A camera head tilts ±90° at 60°/s in the nose of a throwable robot. This piece joins the head to its servo and carries one side of it.

Distances run outward from the floor of the head's bore:
- Head: bore 7 mm, from 0 to 3.9 mm, and wider from there to 5.1 mm. The floor has a 4.8 mm hole in its middle.
- A tolerance ring for a 6 mm shaft in a 7 mm bore, 3 mm wide, sits at 0 to 3 mm. It slips at 0.25 N m and must carry all the torque.
- Plastic bush in the hull: bore 7 mm, from 5.2 to 9.9 mm.
- Servo: 15-tooth spline, 4.0 mm over the tips and 3.5 mm at the roots, reaching in from 10.2 to 7.6 mm.

The piece goes in from outside, through the bush, once the head is in place. A landing puts 190 N across it. Wet and dusty surroundings. 200 a year.

Because it enters through the bush, no part of it may exceed 7 mm. It is a stepped pin, turned from stainless 303, which cuts freely, does not rust and runs well in plastic.

The tip is 6 mm across and 3.2 mm long, just longer than the ring. It stops on the ledge round the 4.8 mm hole. A 45° step leads to the 6.96 mm body, which turns in the bush and ends flush with it at 9.9 mm, 0.3 mm short of the servo.

The servo's spline is broached 2.6 mm deep into the outer end, and 2.3 mm of it engages. The pilot hole goes on to 4.5 mm, which gives the broach room for chips. About 1.5 mm of wall remains round the teeth.

The landing bends the pin by 190 N over 3.7 mm. Even on the 6 mm tip that is only 33 MPa.

The part in OpenSCAD (millimetres):

```openscad
// Drive pivot.

$fn = 96;
eps = 0.01;

BAY_HALF = 12.8;
CHEEK = 4;
PIVOT_D = 7;
PIVOT_PLAY = 0.04;
PIVOT_FROM = 6.9;
PIVOT_EDGE = 0.3;
PIVOT_L = BAY_HALF + CHEEK - PIVOT_FROM;
PIVOT_TIP_D = 6;
PIVOT_TIP_L = 3.2;
// 15T servo spline
SPLINE_D = 4;
SPLINE_ROOT_D = 3.5;
SPLINE_TEETH = 15;
SPLINE_L = 2.6;
SPLINE_ROOM = 4.5;

// From the tip, which stops on the floor of the head's bore.
function pivot_profile() =
    let (tip = PIVOT_TIP_D / 2, r = (PIVOT_D - PIVOT_PLAY) / 2, edge = PIVOT_EDGE)
    [
        [tip - edge, 0],
        [tip, edge],
        [tip, PIVOT_TIP_L],
        [r, PIVOT_TIP_L + r - tip],
        [r, PIVOT_L - edge],
        [r - edge, PIVOT_L]
    ];

module spline_section(play = 0) {
    polygon([
        for (k = [0 : 2 * SPLINE_TEETH - 1])
            let (d = k % 2 == 1 ? SPLINE_ROOT_D : SPLINE_D, a = 180 * k / SPLINE_TEETH)
            (d + play) / 2 * [cos(a), sin(a)]
    ]);
}

module pin() {
    difference() {
        rotate_extrude()
            polygon(concat([[0, 0]], pivot_profile(), [[0, PIVOT_L]]));

        translate([0, 0, PIVOT_L - SPLINE_ROOM])
            cylinder(d = SPLINE_ROOT_D, h = SPLINE_ROOM + eps);

        translate([0, 0, PIVOT_L - SPLINE_L])
            linear_extrude(SPLINE_L + eps)
                spline_section(PIVOT_PLAY);
    }
}

pin();
```
